The removable bin of a delivery robot needs a floor to stand on. That floor also covers the fuses and circuit boards, so it has to come out for service.

Requirements, from the centre of the chassis at the top edges of its side plates:

- It rests on two side plates, 3 mm thick, with inner faces at y = ±93 mm and reaching from x = -205 to 198.
- Four brackets, 40 mm wide and level with those edges, hold M4 nuts at x = ±156.1, y = ±111.
- The bin's flat underside, about 350 x 260 mm, stands directly on top.
- Load: 300 N, at worst along the midline.
- Cables run 5 mm below, and must not be touched.
- It leaves upward through an opening of 391 x 301 mm with 35 mm corners.
- 30 a year; light weight counts.

A flat sheet across the side plates is enough, if it is stiff over 186 mm. I use 3 mm 5052 aluminium, 388 x 192 mm, with four ears reaching out to the bracket nuts.

Five slots of 150 x 28 mm take out about 160 g. They run across the robot, so the strips between them still span from plate to plate. The strips add up to 248 mm of width. With 300 N along the midline they sag 1.0 mm at 38 MPa, well clear of the cables.

The bin needs a smooth floor, so the M4 screws are countersunk. Their heads go 2.2 mm deep, which 3 mm sheet takes whole.

The outline and slots are cut by laser, and the four holes are drilled and countersunk in a jig. The deck passes the opening flat, with 1.5 mm to spare at each end.

CAD program (OpenSCAD, mm):

```openscad
// Cargo deck.

$fn = 96;

PIVOT_Z = 385;  // rocker axis
ROCKER_SWING = 12;
SCREW_M = 4;
CLEARANCE = 4.5;
SINK = 2.24 * SCREW_M;  // diameter of the 90 degree countersink, for an ISO 10642 head

ROCKER_CROWN = 38;  // from the pivot
ROCKER_KNEE = [195, 15];
CHEEK_Y = 93;
CHEEK_T = 3;
DECK_Z = 456;
DECK = [194, CHEEK_Y + CHEEK_T];  // half sizes: it lifts out through the top, and bares the fuses and boards
DECK_T = 3;
DECK_SLOT = [28, 150];
DECK_SLOTS = [-132 : 66 : 132];
DECK_SCREW_Y = 111;
DECK_EAR = 120;
DECK_R = 6;
BRACKET_W = 40;
BRACKET_T = 3;
BRACKET_Z = DECK_Z;
BUFFER_D = 15;
BUFFER_H = 15;
ROCKER_FALL = atan2(ROCKER_CROWN - ROCKER_KNEE[1], ROCKER_KNEE[0]);
STOP_SLOPE = ROCKER_SWING - ROCKER_FALL;  // of a rocker's back when it meets its buffer
BUFFER_X = (BRACKET_Z - BRACKET_T - BUFFER_H - PIVOT_Z
    - ROCKER_CROWN * cos(ROCKER_FALL) / cos(STOP_SLOPE)) / tan(STOP_SLOPE) - BUFFER_D / 2;

eps = 0.01;


// Rounds the outer and inner corners of a profile.
module rounded(r) {
    offset(r = r) offset(delta = -r)
        offset(r = -r) offset(delta = r)
            children();
}

module slot(size) {
    hull()
        for (side = [-1, 1])
            translate([0, side * (size[1] - size[0]) / 2])
                circle(d = size[0]);
}

module plan() {
    difference() {
        rounded(DECK_R) {
            square(2 * DECK, center = true);
            for (side = [-1, 1])
                translate([side * BUFFER_X, 0])
                    square([BRACKET_W, 2 * DECK_EAR], center = true);
        }
        for (x = DECK_SLOTS)
            translate([x, 0])
                slot(DECK_SLOT);
    }
}

// Clearance hole for a countersunk screw, down from the origin.
module sunk_hole(depth) {
    sink_depth = (SINK - CLEARANCE) / 2;
    rotate_extrude()
        polygon([
            [0, eps],
            [SINK / 2 + eps, eps],
            [CLEARANCE / 2, -sink_depth],
            [CLEARANCE / 2, -depth - eps],
            [0, -depth - eps]
        ]);
}

difference() {
    linear_extrude(DECK_T)
        plan();
    for (x = [-BUFFER_X, BUFFER_X], y = [-DECK_SCREW_Y, DECK_SCREW_Y])
        translate([x, y, DECK_T])
            sunk_hole(DECK_T);
}
```
